Under the lithium pouch cell of a small toy drone lies a circuit board with a hard connector on it. This part keeps the two apart and stops the cell from rattling.

Datum: the board's top face and centre, millimetres.
- Cell: 6 g, 23 x 17, underside at z 3.4. Its long edges are rounded with radius 1. A lid holds it down from above.
- Connector: 7.6 x 8, 2.0 high, centred at x = -8.
- Two soft foam strips, 9 x 4.6 and 2 thick when free, lie on the board at y = ±6.
- The cell's leads are stowed between the strips.
- It must stay on the cell while that is laid in by hand.
- Needed: 200,000 a year, very cheap.

The connector leaves 1.4 mm under the cell. A soft foam 2 mm thick is squeezed there by 30%, enough to stop rattling without a hard spot on the pouch. Over the strips, 4 mm of foam share 3.4 mm, a squeeze of 15%, so they carry the cell's long edges.

I make it one rectangle of 21 x 15 mm. The width is exactly the flat between the pouch's rounded edges, and it ends 1 mm short of each end, so a slightly crooked pad still doesn't stick out. Covering nearly the whole flat also keeps the leads below from pressing into the pouch.

Adhesive on one face fixes it to the cell before that goes in. It is die cut from sheet, with 1 mm corner radii so that the corners don't lift.

The part in CadQuery (millimetres):

```python
"""Cell pad, drawn with its underside on z = 0; in place, its upper face is 3.4 above the board's top face. It covers the pouch's flat underside, and lies on the connector and the two foam strips."""

import cadquery as cq

PAD_T, PAD_CORNER = 2, 1  # drawn free: the lid squeezes the foam between cell and connector by 30%
PAD_SIZE = (21, 15)

pad = (
    cq.Workplane("XY")
    .rect(*PAD_SIZE)
    .extrude(PAD_T)
    .edges("|Z")
    .fillet(PAD_CORNER)
)

result = pad
```
